A child aims a toy boat's solar panel by hand. One arm joins the panel to the chassis, with a hinge at each end.

Datum: the axis of the chassis bar; distances run aft and up.
- Both hinge bars are 3.0 mm across, fixed between cheeks 4.6 mm apart.
- With the panel down, its bar lies at 31.4 mm aft and 8.9 mm up.
- The chassis has a ridge from 14.7 to 32 mm aft, its top 1.6 mm below the datum. The arm must clear it at rest, and may land on it when pushed.
- The arm swings up by more than 90°.
- The panel weighs 7.5 g and stays wherever it is set.
- A finger presses on the panel with 10 N, straight over its bar.
- Both ends snap on and off by hand, many times.

Make 200,000 a year.

Friction must hold the panel, whose weight asks about 0.074 N × 33 mm = 2.4 N mm, plus a little for the arm. A C-clip at each end does it: a 2.88 mm eye on the 3.0 mm bar, estimated at 6 N mm. A slit behind each eye gives the jaws enough length to snap on without damage. The clips are 4.1 mm wide, so the cheeks guide them.

The arm runs low for 26.3 mm, then bends up 45° for 8.2 mm. The long leg clears the ridge by 1 mm, and the upper clip opens up and aft, so a push on the panel seats the bar instead of pulling it out.

Under 10 N the arm lands on the ridge and levers on the lower clip with 11 N. One jaw then sees 17 MPa on top of its 15 MPa of spring, still below what ABS yields at.

Grooves on both sides leave a 1.1 mm web, for even cooling. The mould parts in the middle plane.

The model, in CadQuery:

```python
"""Link, drawn flat: from the axis of the chassis bar, x runs along the long leg, y is up and z across. With the panel down, the long leg rises 5.5° aft."""

import math

import cadquery as cq

WALL = 1.1
RIB = 1.0
SIDES = (-1, 1)
BAR_D = 3  # every bar that takes a C-clip
CLIP_BORE, CLIP_MOUTH = BAR_D - 0.12, BAR_D - 0.3
CLIP_D = 6.4
CLIP_REACH = 2.7
CLIP_SLIT_L, CLIP_SLIT_W, CLIP_HEEL = 4.6, 2.2, 2.2  # the slit behind the eye gives the jaws their length
CLIP_W = 4.1
LINK_LONG, LINK_SHORT, LINK_BEND, LINK_H = 26.3, 8.2, 45, 4


def polar(length, degrees):
    return cq.Vector(length * math.cos(math.radians(degrees)), length * math.sin(math.radians(degrees)), 0)


LINK_END = cq.Vector(LINK_LONG, 0, 0) + polar(LINK_SHORT, LINK_BEND)


def clip_mouth():
    """What is cut from a C-clip that opens toward +x: its slit, eye, throat and lead-in."""
    throat = CLIP_MOUTH / 2
    plane = cq.Workplane("XY", origin=(0, 0, -CLIP_W / 2))
    eye = plane.circle(CLIP_BORE / 2).extrude(CLIP_W)
    lead_in = (
        plane.polyline([(0, -throat), (1.5, -throat), (CLIP_REACH + 1, -throat - 0.8), (CLIP_REACH + 1, throat + 0.8), (1.5, throat), (0, throat)])
        .close()
        .extrude(CLIP_W)
    )
    slit = plane.center((1 - CLIP_SLIT_L) / 2, 0).slot2D(CLIP_SLIT_L + 1, CLIP_SLIT_W).extrude(CLIP_W)
    return eye.union(lead_in).union(slit)


def clip_body():
    """A C-clip's outside, with its jaws toward +x and a tapered heel."""
    side = [(CLIP_REACH, CLIP_D / 2), (-CLIP_SLIT_L, CLIP_D / 2), (-CLIP_SLIT_L - CLIP_HEEL, LINK_H / 2)]
    return (
        cq.Workplane("XY", origin=(0, 0, -CLIP_W / 2))
        .polyline(side + [(x, -y) for x, y in reversed(side)])
        .close()
        .extrude(CLIP_W)
        .edges("|Z").edges(">>X[1]").fillet(2)
        .edges("|Z").edges(">X").fillet(0.9)
    )


ends = [cq.Location((0, 0, 0), (0, 0, 1), 180), cq.Location(LINK_END, cq.Vector(0, 0, 1), LINK_BEND)]
knee = cq.Vector(LINK_LONG, 0, 0)


def bar(width, short_by):
    """The outline of a round-ended strip along both legs."""
    tangent = (LINK_H - 1) * math.tan(math.radians(LINK_BEND / 2))
    bend_end = knee + polar(tangent, LINK_BEND)
    tip = LINK_END - polar(short_by, LINK_BEND)
    return (
        cq.Workplane("XY")
        .moveTo(short_by, 0)
        .lineTo(LINK_LONG - tangent, 0)
        .tangentArcPoint((bend_end.x, bend_end.y), relative=False)
        .lineTo(tip.x, tip.y)
        .offset2D(width / 2)
    )


link = bar(LINK_H, CLIP_SLIT_L).extrude(CLIP_W).translate((0, 0, -CLIP_W / 2))
for end in ends:
    link = link.union(cq.Workplane(obj=clip_body().val().moved(end)))
    link = link.cut(cq.Workplane(obj=clip_mouth().val().moved(end)))
for side in SIDES:
    groove = bar(LINK_H - 2 * RIB - 0.2, CLIP_SLIT_L + 2 * RIB).extrude(side * (CLIP_W - WALL) / 2)
    link = link.cut(groove.translate((0, 0, side * WALL / 2)))

result = link
```
